This cover closes the wheel side of a bearing housing on a rail cart, keeps dirt out and holds the shaft seal.

Datum: the housing's side face; depth counts into the housing.
- Housing bore 140.04 mm. The bearing's outer ring begins at a depth of 14.5 mm.
- In some housings a 3 mm ring lies between cover and bearing, which must then be held with 0.6 mm of play in total, shared by both sides. In the others there is no ring, and the bearing must float by at least 2 mm each way. The same cover serves both.
- Shaft 90 mm, seal 90 x 110 x 12 mm.
- In half of the places, a shaft collar of 110 mm turns 16 mm outside the face.
- Six M8 screws on a 166 mm circle.
- 480 a year.

The flange is 190 mm across and 12 mm thick, which leaves 4 mm to the turning collar. The holes are countersunk, so the M8 heads lie flush and nothing stands out toward the turning wheel.

The spigot, 139.9 mm across, centres the cover and reaches 11.2 mm in. With the 3 mm ring that leaves 0.3 mm to the bearing, so 0.6 over both sides. Without it the bearing floats 3.3 mm each way.

The seal presses into a 110 mm seat, 12.5 mm long with its lead-in, against a 2.5 mm lip with a 92 mm hole. Behind it, a 126 mm recess leaves room for grease.

Cast iron in sand gives the rough disc. All working faces are round and are turned.

CAD program (build123d, mm):

```python
"""Seal cover."""

import math
from build123d import *

LAND_D = 90
ROLLER_BEARING = (80, 140, 33)  # 22216 E: bore, outside, width
HOUSING_W = 62
COVER_D = 190
COVER_T = 12
COVER_PCD = 166
COVER_SCREWS = 6
COVER_SCREW = 8
COVER_RECESS_D, COVER_FLOOR, COVER_LIP, COVER_PLAY = 126, 15, 2.5, 0.1
LOCATING_RING_T, LOCATING_PLAY = 3, 0.6
COVER_SPIGOT = (HOUSING_W - ROLLER_BEARING[2] - LOCATING_PLAY) / 2 - LOCATING_RING_T
WHEEL_SEAL = (LAND_D, 110, 12)
CLEARANCE = {3: 3.4, 4: 4.5, 5: 5.5, 6: 6.6, 8: 9, 10: 11, 12: 13.5, 16: 17.5, 20: 22}
COUNTERSINK = 2.24  # ISO 10642 head, of the thread


def on_circle(pcd, count, start=0, centre=(0, 0)):
    angles = [math.radians(start + 360 * k / count) for k in range(count)]
    return [(centre[0] + pcd / 2 * math.cos(a), centre[1] + pcd / 2 * math.sin(a)) for a in angles]


def at_height(points, z):
    return [(x, y, z) for x, y in points]


def outline(points, plane=Plane.XY):
    """A closed outline; a third number rounds that corner."""
    with BuildSketch(plane) as sketch:
        with BuildLine():
            Polyline(*[p[:2] for p in points], close=True)
        make_face()
        for x, y, radius in [p for p in points if len(p) == 3]:
            fillet(sketch.vertices().sort_by_distance((x, y, 0))[0], radius)
    return sketch.sketch


def half_section(points):
    """Radius and height, to be revolved about z."""
    return outline(points, Plane.XZ)


COVER_HOLES = on_circle(COVER_PCD, COVER_SCREWS, 30)
COVER_OUTSIDE = [(COVER_D / 2 - 1, -COVER_T), (COVER_D / 2, 1 - COVER_T), (COVER_D / 2, 0), ((ROLLER_BEARING[1] - COVER_PLAY) / 2, 0),
                 ((ROLLER_BEARING[1] - COVER_PLAY) / 2, COVER_SPIGOT - 1), ((ROLLER_BEARING[1] - COVER_PLAY) / 2 - 1, COVER_SPIGOT)]


def cover_inside(seal):
    """From the spigot's face inward: the recess, then the seat of the seal and its shoulder."""
    floor, lip = COVER_FLOOR - COVER_T, COVER_LIP - COVER_T
    recess = [(COVER_RECESS_D / 2, COVER_SPIGOT), (COVER_RECESS_D / 2, floor, 3)]
    if not seal:
        return recess + [(0, floor), (0, -COVER_T)]
    seat, hole = seal[1] / 2, seal[0] / 2 + 1
    return recess + [(seat + 0.5, floor), (seat, floor - 1.5), (seat, lip), (hole, lip), (hole, -COVER_T)]


seal = WHEEL_SEAL

with BuildPart() as cover:
    revolve(half_section(COVER_OUTSIDE + cover_inside(seal)), Axis.Z)
    with Locations(Rot(180, 0, 0)), Locations(*at_height(COVER_HOLES, COVER_T)):
        CounterSinkHole(CLEARANCE[COVER_SCREW] / 2, COUNTERSINK * COVER_SCREW / 2, counter_sink_angle=90)

result = cover.part
```
